Behind an analyser's left cover, this part carries the liquid handling units, 70 mm outside a wall whose motors stand out 68 mm. In (y rearwards, z up) from the machine's centre at the bench, it meets M4 standoffs at (-200, 45), (-20, 45), (-207, 345), (155, 394); self-clinching cover studs M4, pressed in from the wall's side, at (-205, 305), (120, 415), (-195, 95); pumps at (-140, 85), (-70, 85), M3 44 apart; valves at (-40, 250), (15, 250), M3 30 apart; a cable chain and its shelf, M3 at (-34, 336), (-18, 336), (-20, 305), (140, 305); a cable tie, M3 at (54, 292); and 28 mm cable passages at (-18, 125), (-75, 325). The syringe drive needs M2 at (-120, 204.5 and 249.5), M3 clearance at (-146.5 and -137.5, 196 and 258), and M3 at (-133.5, 206.5 and 221.5) and (-138 and -102, 332), pushing 45 N at 18 mm off the face; the cover's lower rear edge runs (10, 7), (70, 135), (288, 170); 200 yearly.

One flat plate lets all the pumps, valves and the syringe be mounted and piped on the bench, then go in as a unit on four standoffs. I cut it from 3 mm aluminium 5052-H32 by laser, tap it, press in the three cover studs and powder coat it with the threads masked. A flat part needs no folding, and every hole keeps its place from one cut.

The syringe drive sets the load. Its motor mount and valve pull against each other through the plate, whose middle lies 18 + 1.5 = 19.5 mm from the push: 45 × 19.5 = 878 N mm. Over an effective width of 100 mm, with a section of 100 × 3²/6 = 150 mm³, this gives 5.9 MPa in bending. Three millimetres also gives the small M3 screws six turns of thread.

The outline follows the cover, and its rear lower corner is cut back to stay inside the cover's sloping edge. The tallest motor behind it ends 2 mm short of the plate, so screws near that motor must not stick through.

The part in CadQuery (millimetres):

```python
"""Fluidics panel."""

import cadquery as cq

clear = {2: 2.4, 2.5: 2.9, 3: 3.4, 4: 4.5, 5: 5.5, 6: 6.6}
heavy = 3
left_x = -197
port_d = 28
left_seats = [(-205, 305, 60), (120, 415, 50), (-195, 95, 65)]
guides = {7: (7, 4.8, 15, 2, 2.3, 17, 22.5, 8, (8, 12)), 9: (9, 6.5, 20, 3, 3.5, 20, 28.9, 10, (10, 15)), 12: (12, 8, 25, 3, 4.5, 27, 45.4, 13, (20, 20))}
sensor_span = 15
beam_y, rail_z, gantry_range = 67, 322, (-232, 82)
motor_plate_top = 52
loom_chain = dict(h=14, r=28, lugs=((-26, 11), (-10, 11)))  # the cable chain that is screwed to this plate
loom_chain_fixed, loom_z = beam_y + sum(gantry_range) / 2, rail_z + motor_plate_top + loom_chain["h"] / 2 - 2 * loom_chain["r"]
loom_shelf_screws = [(-20, 305), (140, 305)]
syringe_range = (-15, 15)
slide_h = 24
mount_h = 8
lift_screws = (-26.5, -17.5)
lift_home = (-13.5, -14)
panel_tie = (54, 292)
panel_gap = 70
panel_x = left_x - 2 * heavy - panel_gap
panel_outline = [(-225, 30), (0, 30), (55, 152), (180, 174), (180, 430), (20, 427), (-215, 368), (-225, 300)]
panel_spots, panel_ports = [(-200, 45), (-20, 45), (-207, 345), (155, 394)], [(-18, 125), (-75, loom_z)]
syringe_spot, syringe_valve_z = (-120, 200), -132
pump_spots, valve_spots = [(-140, 85), (-70, 85)], [(-40, 250), (15, 250)]


def pattern(w, h, middle=(0, 0)):
    """The corners of a rectangular hole pattern; two holes if it has no width or no height."""
    return sorted({(middle[0] + i * w / 2, middle[1] + j * h / 2) for i in (-1, 1) for j in (-1, 1)})


def shifted(spots, by):
    return [(x + by[0], y + by[1]) for x, y in spots]


def at_syringe(spots):
    """Spots of the syringe slide, whose z points down, on the panel."""
    return [(syringe_spot[0] + x, syringe_spot[1] - z) for x, z in spots]


def rail_holes(size, length):
    step = guides[size][2]
    count = int((length - 8) // step) + 1
    return [(k - (count - 1) / 2) * step for k in range(count)]


def rail_screws(size, length, middle, block_at, every=2):
    """Every so many of the holes that the block leaves open, and the last."""
    spots = [middle + x for x in rail_holes(size, length) if abs(middle + x - block_at) > guides[size][6] / 2 + 3.5]
    return sorted({*spots[::every], spots[-1]})


def lift_rail(travel):
    return travel[1] - travel[0] + slide_h


def lift_rail_screws(travel):
    return [(0, z) for z in rail_screws(7, lift_rail(travel), -lift_rail(travel) / 2, -travel[1] - slide_h / 2, 2 if lift_rail(travel) > 100 else 1)]


def lift_mount_screws(travel):
    return [(x, z) for x in lift_screws for z in (mount_h / 2, -lift_rail(travel) - mount_h / 2)]


def loom_chain_screws():
    return shifted(loom_chain["lugs"], (loom_chain_fixed, loom_z))


def make_fluidics_panel():
    pump_screws = [spot for pump in pump_spots for spot in pattern(44, 0, pump)]
    valve_screws = [spot for valve in valve_spots for spot in pattern(30, 0, valve)]
    return (
        cq.Workplane("YZ", origin=(panel_x, 0, 0))
        .polyline(panel_outline)
        .close()
        .extrude(heavy)
        .edges("|X")
        .fillet(8)
        .faces(">X")
        .workplane(origin=(0, 0, 0))
        .pushPoints(panel_spots)
        .hole(clear[4])
        .pushPoints([seat[:2] for seat in left_seats])
        .hole(4)
        .pushPoints(panel_ports)
        .hole(port_d)
        .pushPoints(pump_screws + valve_screws)
        .hole(3)
        .pushPoints(loom_shelf_screws + loom_chain_screws() + [panel_tie])
        .hole(3)
        # The holes that the syringe's screw slide needs in its plate
        .pushPoints(at_syringe(lift_rail_screws(syringe_range)))
        .hole(2)
        .pushPoints(at_syringe(pattern(0, sensor_span, lift_home)))
        .hole(3)
        .pushPoints(at_syringe(lift_mount_screws(syringe_range)))
        .hole(clear[3])
        .pushPoints(at_syringe(pattern(36, 0, (0, syringe_valve_z))))
        .hole(3)
    )


result = make_fluidics_panel()
```
